Each foam roller of a pool robot is a PVC tube that needs a closing piece at both ends, ideally the same one. Use your part's outer face as datum.

The tube is 60 mm outside, bored to 52.6 mm for a depth of 15 mm, with a chamfered mouth. At one end a drive wheel, solid out to its tooth roots at 43 mm across, lies flat against the face: three 3.5 mm screws at radius 14.8 mm, and between them three pegs, 2.9 mm thick and 2.5 mm long, at the same radius. Up to 4.4 N m comes through. At the other end the roller turns on a snap-in bush (14 mm body, 6 mm long, flange 18 by 1.3 mm) on a fixed 10 mm axle. A fixed hub, 15 mm across, reaches 8.5 mm in past your face.

The roller must fill with pool water and empty again. That makes 160,000 pieces a year.

One piece for both ends means that it carries the wheel's fixings and the bush's seat together. It is moulded in ABS, which solvent cement joins to PVC.

A spigot of 52.5 mm goes 14 mm into the bore, and a 3 mm flange stops on the tube's end. In the middle a well, 18.8 mm wide and 10 mm deep, lets the fixed hub in. The bush snaps into its floor, with its flange 0.2 mm clear of the hub.

The wheel's pegs enter three radial slots, 3 by 3.8 mm. They centre the roller even if the two mouldings shrink differently. At 4.4 N m each peg bears 4.4 / (3 × 0.0148) = 99 N. Three bosses take the screws, with ribs between well and spigot. Six holes of 5.5 mm let water in and out. They reach from 35.5 to 46.5 mm across, so at the driven end the wheel covers most of each. The tube therefore fills and empties through the other end, where air passes the upper holes and water the lower ones.

The part in CadQuery (millimetres):

```python
"""Roller end. z = 0 is its outer face, and the spigot points into the tube. The bush lies in a well, which goes over the fixed hub."""

import cadquery as cq

FINE_DRAFT = 0.6  # bores, ribs and deep walls
ROOT_R, RIB_R = 1.2, 0.7  # inside corners between walls, and at ribs and in close quarters
SMALL_PILOT = 2.8
SMALL_BOSS = 7.4
TUBE_SEAT_D = 52.6
CEMENT_PLAY = 0.1
END_D, END_FLANGE, END_SPIGOT, END_BOSS = 68, 3, 14, 12
END_WELL, FLOOD_D, FLOOD_R, FLOOD_HOLES = 10, 5.5, 20.5, 6
WHEEL_SCREW_R, WHEEL_SCREWS = 14.8, 3
BUSH_D = 14
BUSH_L = 6
BUSH_FLANGE_D = 18
PEG_D, PEG_SLOT = 3, 3.8


def turned(points):
    """The section (radius, z) revolved about z. A corner may have a radius as its third number."""
    corners = [point[:2] for point in points]
    section = cq.Sketch().polygon(corners + corners[:1])
    for point in points:
        if len(point) > 2:
            corner = cq.selectors.NearestToPointSelector((point[0], point[1], 0))
            section = section.reset().vertices(corner).fillet(point[2])
    return cq.Workplane("XZ").placeSketch(section.reset()).revolve(360, (0, 0, 0), (0, 1, 0))


bore, top = (TUBE_SEAT_D - CEMENT_PLAY) / 2, END_FLANGE + END_SPIGOT
seat, well = BUSH_D / 2, BUSH_FLANGE_D / 2 + 0.4

end = turned([
    (well + 0.2, 0), (END_D / 2, 0, 1), (END_D / 2, END_FLANGE), (bore, END_FLANGE, ROOT_R),
    (bore - 0.14, top - 0.8), (bore - 0.7, top), (bore - 2.3, top), (bore - 2.5, END_FLANGE, ROOT_R),
    (well + 2.4, END_FLANGE, ROOT_R), (well + 2.2, END_WELL + 2.4), (seat + 2.5, END_WELL + 2.4, RIB_R),
    (seat + 2.4, END_WELL + BUSH_L), (seat, END_WELL + BUSH_L),
    (seat, END_WELL + 0.5), (seat + 0.5, END_WELL), (well, END_WELL),
])

bosses = (
    cq.Workplane("XY", origin=(0, 0, 1))
    .polarArray(WHEEL_SCREW_R, 0, 360, WHEEL_SCREWS)
    .circle(SMALL_BOSS / 2)
    .extrude(END_BOSS - 1, taper=FINE_DRAFT)
)
ribs = (
    cq.Workplane("XY", origin=(0, 0, 1))
    .polarArray((well + bore) / 2, 0, 360, WHEEL_SCREWS)
    .rect(bore - well - 2, 1.8)
    .extrude(END_WELL - 3, taper=FINE_DRAFT)
)
# deep cored holes for thread-forming screws, with draft
pilots = (
    cq.Workplane("XY")
    .polarArray(WHEEL_SCREW_R, 0, 360, WHEEL_SCREWS)
    .circle((SMALL_PILOT + 0.1) / 2)
    .extrude(END_BOSS, taper=FINE_DRAFT)
)
# radial slots centre the wheel's pegs however the two mouldings shrink
slots = (
    cq.Workplane("XY")
    .polarArray(WHEEL_SCREW_R, 180 / WHEEL_SCREWS, 360, WHEEL_SCREWS)
    .slot2D(PEG_SLOT, PEG_D)
    .extrude(END_FLANGE + ROOT_R)
)
# the tube floods and drains through these
floods = (
    cq.Workplane("XY")
    .polarArray(FLOOD_R, 180 / FLOOD_HOLES, 360, FLOOD_HOLES)
    .circle(FLOOD_D / 2)
    .extrude(END_FLANGE + ROOT_R)
)

result = end.union(bosses).union(ribs).cut(pilots).cut(slots).cut(floods)
```
